- Sits between a servo's output, or the idler on its back, and a fork that runs outside the limb's cover.
- Datum: the output's face.
- Output and idler: 20.5 mm across, eight M2 threads on a 16 mm circle. Most have a centring boss 7.95 mm across and 1.5 high. Some idlers have an open 8 mm bore instead.
- Fork cheek: 2 mm thick, inner face 4 mm from the datum. It has a 9.7 mm slot or a 9.53 mm hole, and four screw holes on the 16 mm circle. Their angles differ from joint to joint.
- Cover: a 21.5 mm hole round this part.
- At open idlers a lead runs through on the axis. Its plug, with the wires folded, needs 7.5 mm, and the lead must not rub on the cheek.
- Torque: up to 3.8 N m.
- Eighteen in each robot, 450 a year.

At 450 a year one part should serve every joint, with or without a lead. It is a disc turned from 6061 bar, 20 mm across and 4 mm thick, which leaves 0.75 mm all round in the cover's hole.

On the servo's side an 8 mm recess, 1.8 mm deep, fits over the centring boss. On the other a 9.44 mm spigot, 2 mm high, fills the cheek's thickness and centres the fork. An open idler has no boss, so there only the screws centre the spacer, to within 0.15 mm.

The bore is 7.8 mm, so the plug passes with 0.3 mm to spare. The spigot's 0.8 mm wall then lines the cheek, and the lead touches a chamfered mouth, not a cut sheet edge.

Only four screws pass through each spacer, but all eight holes are drilled, in a jig, so the spacer suits any fork's angle. Long M2 screws clamp cheek and spacer to the output. At 3.8 N m each answers for 3.8 / (4 x 0.008) = 119 N.

The part in build123d (millimetres):

```python
"""Horn spacer. For horn and idler alike. A servo's plug passes through it, even beside a lead that already runs there, and its spigot keeps the lead off the cheek's cut edge."""

import math
from build123d import *

SHEET = 2
M2_CLEAR = 2.3
LEAD_IN = 0.3
HORN_PCD = 16
PILOT_D = 8
PILOT_H = 1.5
SPACER, SPACER_D, SPACER_BORE, SPIGOT_D, SPIGOT_FIT = 4, 20, 7.8, 9.5, 0.06
X, Y, Z = Vector(1, 0, 0), Vector(0, 1, 0), Vector(0, 0, 1)
SKETCH_PLANES = {"x": (Plane.YZ, X), "y": (Plane.XZ, Y), "z": (Plane.XY, Z)}
FAR = 200


def outline(corners, inset=0):
    """A polygon of (u, v) or (u, v, corner radius), moved inward by inset."""
    spots = [Vector(*corner[:2]) for corner in corners]
    hand = math.copysign(1, sum(a.cross(b).Z for a, b in zip(spots, spots[1:] + spots[:1])))
    ends, edges = [], []
    for k, corner in enumerate(corners):
        a, b = (spots[k] - spots[k - 1]).normalized(), (spots[(k + 1) % len(spots)] - spots[k]).normalized()
        turn = math.atan2(a.cross(b).Z, a.dot(b))
        spot = spots[k] + (Z * hand).cross(a + b) * (inset / (1 + a.dot(b)))
        radius = max(corner[2] - inset * math.copysign(1, turn * hand), 0) if corner[2:] else 0
        run = radius * math.tan(abs(turn) / 2)
        ends.append((spot - a * run, spot + b * run))
        if run > 1e-6:
            edges.append(Edge.make_tangent_arc(ends[-1][0], a, ends[-1][1]))
    edges += [Edge.make_line(p[1], q[0]) for p, q in zip(ends, ends[1:] + ends[:1]) if (p[1] - q[0]).length > 1e-6]
    face = Face(Wire(edges))
    return face if face.normal_at().Z > 0 else -face


def discs(d, spots=((0, 0),)):
    with BuildSketch() as sketch:
        with Locations(*spots):
            Circle(d / 2)
    return sketch.sketch


def bolt_circle(pcd, at=(0, 0), start=45, angles=range(0, 360, 90)):
    return [(at[0] + pcd / 2 * math.cos(math.radians(start + a)), at[1] + pcd / 2 * math.sin(math.radians(start + a))) for a in angles]


def horn_circle():
    return bolt_circle(HORN_PCD, start=0, angles=range(0, 360, 45))


def pad(sketch, axis, start, end, mode=Mode.ADD, at=Pos()):
    """Extrudes a sketch along x (drawn in y, z), y (drawn in x, z) or z (drawn in x, y)."""
    plane, way = SKETCH_PLANES[axis]
    extrude(at * Pos(way * start) * plane.location * sketch, abs(end - start), dir=turned(at, way * math.copysign(1, end - start)), mode=mode)


def cut(sketch, axis, start=-FAR, end=FAR, at=Pos()):
    pad(sketch, axis, start, end, Mode.SUBTRACT, at)


def turn(profile):
    """Revolves (radius, z) corners about z."""
    revolve(Plane.XZ * outline(profile), Axis.Z)


def turned(place, way):
    return (place * Pos(way)).position - place.position


def piloted_disc(rim, height, spigot_d, spigot, bore, holes, mouth=0):
    """A hub with a recess for the horn's pilot below, and a spigot for the next piece above."""
    r, fit, c = PILOT_D / 2, (spigot_d - SPIGOT_FIT) / 2, LEAD_IN
    top = [(bore / 2 + mouth, height + spigot), (bore / 2, height + spigot - mouth)] if mouth else [(bore / 2, height + spigot)]
    with BuildPart() as hub:
        turn([(bore / 2, PILOT_H + 0.3), (r, PILOT_H + 0.3), (r, c), (r + c, 0), *rim, (fit, height),
              (fit, height + spigot - c), (fit - c, height + spigot), *top])
        cut(discs(M2_CLEAR, holes), "z")
    return hub.part


r = SPACER_D / 2

result = piloted_disc([(r, 0), (r, SPACER)], SPACER, SPIGOT_D, SHEET, SPACER_BORE, horn_circle(), LEAD_IN)
```
